- Leads a flat cable out of a servo's aluminium case, keeps splashes out and protects the cable where it bends.
- Cable: three round cores side by side, each 1.4 mm, joined by thin webs. It is threaded through before soldering.
- Datum: the cable's centre line, at the outer face of the wall.
- Wall: 1.55 mm thick, with a slot 5.4 mm wide. The slot's roof is 1.4 mm above the centre line; it is open below.
- A lid closes the slot from below: its inner lip reaches 1.2 mm below the centre line, its outer rim 1.8 mm below.
- Case seal: a rubber ring round the lid's lip, which also crosses the slot. The lip starts 0.9 mm in from the wall's outer face, and the seal needs a gap of 0.4 mm outside it.
- Room inside the wall: 10.4 mm wide, up to 2.3 mm above the centre line.
- Tugs on the cable must not pull the piece out of the wall.
- 4,000 a year, for outdoor use.

The lid comes on last, so it can do the sealing: the piece is laid into the open slot and squeezed when the lid closes. That calls for soft rubber. I mould it in silicone, with a slide that forms the cable's passage.

The neck is 0.25 mm wider and higher than its slot. In height, 1.45 mm of rubber round the cable is pressed to 1.2 mm, a squeeze of 17 %. The passage follows the three cores and their webs, because a plain oval would leave gaps between them.

Flanges on both sides of the wall, each 7 mm wide, hold the piece against tugs. A small foot under the neck, 0.5 mm thick, fills the slot down to the lid's outer rim.

Outside, a nose 3.5 mm long tapers from 5.9 × 3.6 to 5.2 × 2.4 mm. It grows softer toward its tip, so the cable bends gradually and not at the wall's edge.

The part in CadQuery (millimetres):

```python
"""Grommet."""

import cadquery as cq

CASE_L = 40.5
LOWER_JOINT_Z = 3.1
LIP_L = 38.7
SEAL_GAP = 0.4
BAY_L = 37.4
LEAD_Z = 4.9
CORE_D = 1.4
LEAD_WEB = 0.6
FLANGE_W, FLANGE_H, FLANGE_T, FLANGE_DROP, FLANGE_EDGE_R = 7, 5, 1.2, 0.3, 0.3
NOSE_L, NOSE_ROOT, NOSE_TIP = 3.5, (5.9, 3.6), (5.2, 2.4)
GROMMET_SLOT_W, GROMMET_SLOT_Z, GROMMET_SILL_Z, GROMMET_SQUEEZE = 5.4, 6.3, 3.7, 0.25  # the neck's wall is squeezed 17 % onto the lead
INNER_FLANGE_H = 4
INNER_FLANGE_T = 1


def lead_passage():
    """The section of the flat lead: three cores and the webs between them."""
    return (
        cq.Sketch()
        .rect(2 * CORE_D, LEAD_WEB)
        .rarray(CORE_D, 1, 3, 1)
        .circle(CORE_D / 2)
        .reset()
        .clean()
    )


def grommet_body():
    """Origin on the lead's centre line, in the outer face of the end wall."""
    wall = (CASE_L - BAY_L) / 2
    sill, roof, joint = (z - LEAD_Z for z in (GROMMET_SILL_Z, GROMMET_SLOT_Z + GROMMET_SQUEEZE, LOWER_JOINT_Z))
    neck_w = GROMMET_SLOT_W + GROMMET_SQUEEZE

    nose_root = cq.Sketch().rect(*NOSE_ROOT).vertices().fillet(1).reset()
    nose_tip = cq.Sketch().rect(*NOSE_TIP).vertices().fillet(1).reset()
    nose = (
        cq.Workplane("YZ", origin=(FLANGE_T, 0, 0))
        .placeSketch(nose_root, nose_tip.moved(cq.Location((0, 0, NOSE_L))))
        .loft()
    )
    flange = (
        cq.Workplane("YZ", origin=(0, 0, -FLANGE_DROP))
        .rect(FLANGE_W, FLANGE_H)
        .extrude(FLANGE_T)
        .edges("|X")
        .fillet(0.5)
        .faces(">X")
        .edges()
        .fillet(FLANGE_EDGE_R)
    )
    neck = cq.Workplane("XY", origin=(-wall, 0, sill)).box(
        wall, neck_w, roof - sill, centered=(False, True, False)
    )
    # this foot carries the rim on across the slot, outside the case seal
    foot_t = (CASE_L - LIP_L) / 2 - SEAL_GAP
    foot = cq.Workplane("XY", origin=(-foot_t, 0, joint)).box(
        foot_t, neck_w, sill - joint, centered=(False, True, False)
    )
    inner_flange = (
        cq.Workplane("YZ", origin=(-wall, 0, 0))
        .rect(FLANGE_W, INNER_FLANGE_H)
        .extrude(-INNER_FLANGE_T)
        .edges("|X")
        .fillet(0.5)
    )
    return flange.union(nose).union(neck).union(foot).union(inner_flange)


passage = cq.Workplane("YZ").placeSketch(lead_passage()).extrude(2 * NOSE_L, both=True)

result = grommet_body().cut(passage)
```
